- The part joins a robot's forearm to the reducer that rolls its wrist.
- Datum: the forearm's front face, x forward on the roll axis.
- Forearm side: a bore of 124 mm, 6 deep, with twelve M12 threads on a 160 mm circle and a 10 mm locating pin 100 mm off the axis. These screws can only be put in from the front.
- Reducer side: its flange, 232 mm across, seats at x = 138. Its body is 190 mm and reaches 46 back from there. Sixteen M8 screws on 212.
- Three concentric shafts run through. They are drawn out forward with 82 mm pulleys on them.
- Loads: 3.4 kN m of torque at peak; 2,060 N acting at x = 792.
- Radiant heat and spray.
- 300 a year.

A round cup suits both joints: a floor for the forearm's screws and a wall for the reducer's. It is sand cast in aluminium A356, turned all over and drilled in a jig.

The reducer's 190 mm bore runs right down to the floor, so there is room for the M12 heads. On their 160 mm circle a 24 mm washer ends 3 mm from the wall. Twelve screws at 50 kN hold 12 × 50 × 0.08 × 0.15 = 7.2 kN m by friction, twice the peak torque. The pin only sets the angle.

The floor is 33 mm thick behind a 5 mm spigot, and its 110 mm hole lets the pulleys through. The wall is 21 mm, with the M8 threads in its middle. The payload bends it with 1.6 kN m, about 2.4 MPa. The foot is widened to 244 mm.

The part in CadQuery (millimetres):

```python
"""Wrist root. z runs forward on the roll axis from the spigot's end: the forearm's front face, x = 0, is at z = 5."""

import cadquery as cq

WIDE_PLAY = 0.12
PITCH = {8: 1.25}
CLEAR = {12: 13.5}  # ISO 273
POINT, JIG_POINT = 0.18, 0.3  # length of a 140 and of a 118 degree drill point, in diameters

A4_RV_BODY = 190
A4_RV_CASE_BOLTS = (212, 16, 8)  # circle, count, thread
NOSE_SPIGOT = 124
NOSE_BORE = 110
NOSE_SCREWS = (160, 12, 15)  # circle, count, first angle
NOSE_DOWEL = (100, 0)
EDGE = 1


def stepped_hole(d, depth, drill, drill_depth, point):
    """A tapped or reamed hole down from z = 0, with the drill's deeper bore and point under it."""
    return (
        cq.Workplane("XZ")
        .polyline([
            (0, 1), (d / 2, 1), (d / 2, -depth), (drill / 2, -depth),
            *([(drill / 2, -drill_depth)] if drill_depth > depth else []),
            (0, -drill_depth - point * drill),
        ])
        .close()
        .revolve(360, (0, 0, 0), (0, 1, 0))
    )


# The turned piece, its sharp edges chamfered
spigot = (NOSE_SPIGOT - WIDE_PLAY) / 2
bore = NOSE_BORE / 2
seat = A4_RV_BODY / 2
body = (
    cq.Workplane("XZ")
    .polyline([
        (spigot - EDGE, 0), (spigot, EDGE), (spigot, 5),
        (122 - EDGE, 5), (122, 5 + EDGE), (122, 30 - EDGE), (122 - EDGE, 30),
        (116, 30), (116, 143 - EDGE), (116 - EDGE, 143),
        (seat + EDGE, 143), (seat, 143 - EDGE), (seat, 38),
        (bore + EDGE, 38), (bore, 38 - EDGE), (bore, EDGE), (bore + EDGE, 0),
    ])
    .close()
    .revolve(360, (0, 0, 0), (0, 1, 0))
)

# Clearance holes for the nose's screws
circle, count, start = NOSE_SCREWS
nose_bolts = (
    cq.Workplane("XY")
    .polarArray(circle / 2, start, 360, count)
    .circle(CLEAR[12] / 2)
    .extrude(39)
)

# Reamed dowel hole in the front face; in a jig the reamer goes to the bottom
nose_dowel = (
    stepped_hole(10, 13, 10 - 0.2, 13, JIG_POINT)
    .rotate((0, 0, 0), (1, 0, 0), 180)
    .translate((*NOSE_DOWEL, 5))
)

# Tapped holes for the reducer's case
circle, count, thread = A4_RV_CASE_BOLTS
tapped = stepped_hole(thread, 21, 6.8, 21 + 3 * PITCH[thread], POINT).val()
case_bolts = (
    cq.Workplane("XY", origin=(0, 0, 143))
    .polarArray(circle / 2, 180 / count, 360, count)
    .eachpoint(lambda loc: tapped.moved(loc), True)
)

result = body.cut(nose_bolts).cut(nose_dowel).cut(case_bolts)
```
